Needed: 400 pressure plates a year for a greased slip clutch that lets a worm wheel slip at 10 N m, half of it through the plate. The plate presses on the wheel's side face, 6 mm from the wheel's mid-plane, and must slide on a hub 24.96 mm across with two flats 22 apart, which also turns it. From the other side a disc spring, 50 mm outside, pushes with 2.9 kN on its outer edge, 11.5 mm from the mid-plane. A worm 21 mm in diameter crosses in that mid-plane, 31.5 mm from the hub's axis, and must not be touched; the housing leaves 54 mm across.

The spring needs a seat beyond 50 mm, but a plain disc of 51 would cut 2 mm into the worm. So the plate is stepped. Its friction side is 43 across and 3.5 thick, and only the last 2 mm widen to 51. It then clears the worm by about 1.3 mm at the friction face and 0.9 at the rim.

The spring's edge presses 3.5 mm outside the step. That bends the 2 mm rim with 2,900 / (π × 43) × 3.5 = 75 N mm per mm, or 113 MPa, which C45 carries.

The outside is turned and the hole is milled. The hole is 25.3 across with flats 22.2 apart, 0.2 mm more than the hub's. Its corners are rounded to 2 mm, so an ordinary end mill can cut them. The hub's edges, if left sharp, meet this rounding before the flats touch, which leaves about 0.13 mm of play, still enough for sliding.

CAD program (build123d, mm):

```python
"""Clutch plate. Slides on the hub's flats; its rim, stepped back from the worm, takes the spring.

z = 0 is the friction face, 6 mm from the wheel's mid-plane; z runs toward the spring.
"""

from math import hypot
from build123d import *

CUT = Mode.SUBTRACT
HUB_D = 25
HUB_FLATS = 22
FRICTION_D, DISC_D, DISC_T, DISC_RIM, DISC_PLAY, DISC_CORNER = 43, 51, 5.5, 2, 0.2, 2


def broken(*corners):
    """A closed outline; a corner (a, b, c) is chamfered by c."""
    out = []
    for k, corner in enumerate(corners):
        if len(corner) == 2:
            out.append(corner)
            continue
        a, b, c = corner
        for other in (corners[k - 1], corners[(k + 1) % len(corners)]):
            far = hypot(other[0] - a, other[1] - b)
            out.append((a + (other[0] - a) * c / far, b + (other[1] - b) * c / far))
    return out


def half_section(outline):
    """The sketch of a turned piece from (diameter, z) corners, with their chamfers."""
    with BuildSketch(Plane.XZ, mode=Mode.PRIVATE) as sketch:
        Polygon(*radial(outline), align=None)
    return sketch.sketch


def radial(outline):
    return broken(*[(d / 2, *rest) for d, *rest in outline])


DISC_BORE, DISC_FLATS = HUB_D + 1.5 * DISC_PLAY, HUB_FLATS + DISC_PLAY
DISC = [(HUB_FLATS - 1, 0), (FRICTION_D, 0, 0.3), (FRICTION_D, DISC_T - DISC_RIM), (DISC_D, DISC_T - DISC_RIM, 0.3), (DISC_D, DISC_T, 0.3), (HUB_FLATS - 1, DISC_T)]

with BuildPart() as plate:
    revolve(half_section(DISC), Axis.Z)
    with BuildSketch() as hole:
        Circle(DISC_BORE / 2)
        Rectangle(DISC_D, DISC_FLATS, mode=Mode.INTERSECT)
        fillet([v for v in hole.vertices() if abs(v.Y) > 1], DISC_CORNER)
    extrude(amount=DISC_T, mode=CUT)

result = plate.part
```
